This part rises from the base behind a robot's shoulder, reaches forward over the swinging link and holds its upper bearing. Origin: shoulder axis at table height, x forward.

- Base deck at z = 188, ending at x = -153; a stop on it reaches back to x = -103. Three M8 threads at (-140.5, ±24) and (-114.5, 0), two Ø5 dowels at (-146.5, ±33.5).
- Link: 138 mm wide with a round end, z 201 to 258, swings 136.6° to each side.
- Folded forearm: above z = 255 stay within 152 mm of the axis.
- Bearing cartridge: Ø67, 15 mm deep, flange Ø86 on z = 284, six M4 on Ø77. It shifts 0.5 mm each way to find its centre.
- Harness: needs a way of 23 × 32 mm, comes up through the deck at x = -134 and goes on forward at the top. A cable tie holds it there, with an M4 screw into z = 284 at (-109, -25).
- A cap rests on z = 269, with four M4 screws into z = 284 at (-116, ±41) and (29, ±42).

Load: 850 N forward at z = 278. 600 a year.

The link's swing leaves only a wedge behind the shoulder, so the pillar is one: its flanks lie along the link at 137°, just past the furthest swing. The head passes 2 mm over the link.

A hollow C with blended corners suits sand casting in A356. One core makes the 23 × 32 passage, the flanks are drafted, and only foot, head and seats are milled. Above z = 255 the rear is rounded to 151 mm about the shoulder, for the forearm.

The load makes 850 N × 90 mm = 77 N m at the foot. Three M8 bolts stand round the passage, with 3.5 mm of metal between, or 1 mm beside the heads. Their heads sink below the floor of a trough that leads the harness forward. One dowel sits in a reamed hole and the other in a slot that points at it, so their spacing needn't be exact.

The head's bore is Ø68, which gives the Ø67 cartridge its 0.5 mm each way.

The part in CadQuery (millimetres):

```python
"""Bracket."""

import math
import cadquery as cq

SHOULDER_SWING = 132  # the stop's buffers are met within half a degree past this, and are crushed at STOP_END
DRAFT = math.tan(math.radians(1.2))
LEAD_IN = 0.5  # chamfer on bores, spigots and shaft ends
SLIP = 0.03  # a dowel's slot is so much wider than the dowel
METRIC = {  # pitch, tap drill, clearance hole, cap head across, key
    3: (0.5, 2.5, 3.4, 5.5, 2.5), 4: (0.7, 3.3, 4.5, 7, 3), 5: (0.8, 4.2, 5.5, 8.5, 4), 6: (1, 5, 6.6, 10, 5), 8: (1.25, 6.8, 9, 13, 6)}
DOWEL_D = 5
DOWEL_DEEP = 9
DOWEL_MOUTH = 0.3
DOWEL_SLIDE = 1  # of a pair of dowels, one stands in a reamed hole and one in a slot that points at it and is so much longer than wide
BASE_TOP = 188
BASE_REAR = -153
STOP_END = SHOULDER_SWING + 4.6
PILLAR_ANGLE = STOP_END + 0.4
PILLAR_NOSE, PILLAR_BLEND = 8, 6  # a wedge, whose flanks lie along the link at PILLAR_ANGLE; set back for the travel of the stop's buffers
HEAD_LOW, BRIDGE_LOW, CAP_LOW, BRIDGE_TOP = 260, 266, 269, 284
HEAD_R, NECK_BLEND = 69.5, 30
PILLAR_PLAN = (HEAD_R, HEAD_R, 58, BASE_REAR, 50, 16, 1)  # front end, head radius, half width behind the head, rear end, half width there, corner radius, and the rear's bow
SWEEP_R, SWEEP_LOW, SWEEP_COVE = 151, 251, 4  # from SWEEP_LOW up, pillar and cap are rounded about the shoulder, so that the folded arm clears them with its buffer spent
BRIDGE_PLAN = (61, 61, 50.5, -132, 45, 5, 1)  # what stands inside the cap
TROUGH = (-150, -50, 19, 271, 8)  # from, to, half width, floor, corner
PASSAGE_X, PASSAGE_SIZE = -134, (23, 32)  # the harness climbs through the pillar
PILLAR_BOLTS, PILLAR_DOWELS = [(-140.5, -24), (-140.5, 24), (-114.5, 0)], [(-146.5, -33.5), (-146.5, 33.5)]
PILLAR_SEAT, PILLAR_SINK = 261, 14  # of the bolts' heads
BRIDGE_TIE = (-109, -25)
CAP_SCREWS = [(x, side * y) for x, y in ((-116, 41), (29, 42)) for side in (-1, 1)]
CARTRIDGE_D = 67
CARTRIDGE_FLOAT = 1
RETAINER_CIRCLE = 77
LINK_R = 69


def bolt_circle(d, count, start=0.0):
    turns = [math.radians(start + 360 * k / count) for k in range(count)]
    return [(d / 2 * math.cos(a), d / 2 * math.sin(a)) for a in turns]


def level(z):
    return cq.Workplane("XY", origin=(0, 0, z))


def revolved(*profile):
    """A solid of revolution about z through these (radius, z) corners."""
    return cq.Workplane("XZ").polyline(profile).close().revolve(360, (0, 0, 0), (0, 1, 0))


def point(d):
    """The length of a twist drill's point."""
    return d / 2 / math.tan(math.radians(59))


def tap_drill_depth(size, depth):
    return depth + 3 * METRIC[size][0]


def tapped_hole(size, depth):
    core, drilled = METRIC[size][1], tap_drill_depth(size, depth)
    return revolved((0, 0), (size / 2, 0), (size / 2, -depth), (core / 2, -depth), (core / 2, -drilled), (0, -drilled - point(core)))


def dowel_hole(depth=DOWEL_DEEP):
    """Reamed H7 in a hole drilled 0.2 under, in a face that looks down."""
    r, core = DOWEL_D / 2, DOWEL_D - 0.2
    return revolved((0, 0), (r + DOWEL_MOUTH, 0), (r, DOWEL_MOUTH), (r, depth), (core / 2, depth), (core / 2, depth + 1), (0, depth + 1 + point(core)))


def lofted(wires):
    return cq.Workplane(obj=cq.Solid.makeLoft(wires, True))


def prism(wire, height):
    return cq.Workplane(obj=wire).toPending().extrude(height)


def head_plan(z, front, radius, neck, rear, rear_half, corner, bow, inset=0.0):
    """A level section of bridge and cap: a round head over the shoulder, and a neck back to the pillar."""
    front, radius, neck, rear, rear_half, corner = front - inset, radius - inset, neck - inset, rear + inset, rear_half - inset, max(corner - inset, 3)
    x = front - radius - math.sqrt(radius**2 - neck**2)
    plan = (
        level(z)
        .moveTo(x, -neck)
        .threePointArc((front, 0), (x, neck))
        .lineTo(rear + bow, rear_half)
        .threePointArc((rear, 0), (rear + bow, -rear_half))
        .close()
        .val()
    )
    plan = plan.fillet2D(NECK_BLEND, sorted(plan.Vertices(), key=lambda v: v.X)[-2:])
    return plan.fillet2D(corner, sorted(plan.Vertices(), key=lambda v: v.X)[:2])


def wedge_plan(z):
    """A level section of the pillar's flanks, which draw in toward its foot."""
    e, a, rear = (BRIDGE_LOW - z) * DRAFT, math.radians(180 - PILLAR_ANGLE), BASE_REAR - 20
    tip = -(LINK_R + e) / math.sin(a)
    half = (tip - rear) * math.tan(a)
    plan = cq.Wire.makePolygon([cq.Vector(rear, -half, z), cq.Vector(tip, 0, z), cq.Vector(rear, half, z)], close=True)
    return plan.fillet2D(PILLAR_NOSE - e, [max(plan.Vertices(), key=lambda v: v.X)])


def pillar(low=BASE_TOP):
    """The wedge, blended into the bridge and flush with its rear."""
    heights = (low, BRIDGE_LOW)
    blend = cq.selectors.BoxSelector((BASE_REAR, -100, BRIDGE_LOW - 0.1), (-LINK_R, 100, BRIDGE_LOW + 0.1))
    return (
        lofted([wedge_plan(z) for z in heights])
        .union(level(BRIDGE_LOW).box(500, 300, 3, centered=(True, True, False)))
        .edges(blend)
        .fillet(PILLAR_BLEND)
        .intersect(lofted([head_plan(z, *PILLAR_PLAN, inset=(BRIDGE_LOW - z) * DRAFT) for z in heights]))
    )


RETAINER_SCREWS = bolt_circle(RETAINER_CIRCLE, 6, 30)

x0, x1, half, floor, corner = TROUGH
sweep = (
    level(SWEEP_LOW)
    .circle(SWEEP_R + 20)
    .circle(SWEEP_R)
    .extrude(BRIDGE_TOP - SWEEP_LOW)
    .faces("<Z")
    .edges()
    .fillet(SWEEP_COVE)
)
trough = (
    level(floor)
    .center((x0 + x1) / 2, 0)
    .rect(x1 - x0, 2 * half)
    .extrude(BRIDGE_TOP - floor)
    .edges("|Z")
    .fillet(corner)
)
passage = (
    level(BASE_TOP)
    .center(PASSAGE_X, 0)
    .rect(*PASSAGE_SIZE)
    .extrude(floor - BASE_TOP)
    .edges("|Z")
    .fillet(8)
)

bracket = (
    pillar()
    .union(prism(head_plan(BRIDGE_LOW, *PILLAR_PLAN), CAP_LOW - BRIDGE_LOW))
    .cut(sweep)
    .union(level(HEAD_LOW).circle(HEAD_R).extrude(BRIDGE_LOW - HEAD_LOW))
    .union(prism(head_plan(CAP_LOW, *BRIDGE_PLAN), BRIDGE_TOP - CAP_LOW))
    .cut(trough)
    .cut(passage)
)

# The cartridge floats in its bore, which needs no H7
bore = CARTRIDGE_D + CARTRIDGE_FLOAT
bracket = (
    bracket.copyWorkplane(level(BRIDGE_TOP))
    .pushPoints([(0, 0)])
    .cskHole(bore, bore + 2 * LEAD_IN, 90)
    .copyWorkplane(level(floor))
    .pushPoints(PILLAR_BOLTS)
    .cboreHole(METRIC[8][2], PILLAR_SINK, floor - PILLAR_SEAT)
)

# cap, cartridge and cable tie
bridge_tap = tapped_hole(4, 10.5)
for x, y in CAP_SCREWS + RETAINER_SCREWS + [BRIDGE_TIE]:
    bracket = bracket.cut(bridge_tap.translate((x, y, BRIDGE_TOP)))

bracket = bracket.cut(dowel_hole().translate((*PILLAR_DOWELS[0], BASE_TOP)))

# A dowel's slot, with a lead-in
wide = DOWEL_D + SLIP
mouth = wide + 2 * DOWEL_MOUTH
slot = cq.Workplane("XY", origin=(*PILLAR_DOWELS[1], BASE_TOP))
bracket = bracket.cut(
    slot.slot2D(DOWEL_SLIDE + mouth, mouth, 90)
    .workplane(offset=DOWEL_MOUTH)
    .slot2D(DOWEL_SLIDE + wide, wide, 90)
    .loft(ruled=True)
)
bracket = bracket.cut(
    cq.Workplane("XY", origin=(*PILLAR_DOWELS[1], BASE_TOP))
    .slot2D(DOWEL_SLIDE + wide, wide, 90)
    .extrude(DOWEL_DEEP)
)

result = bracket
```
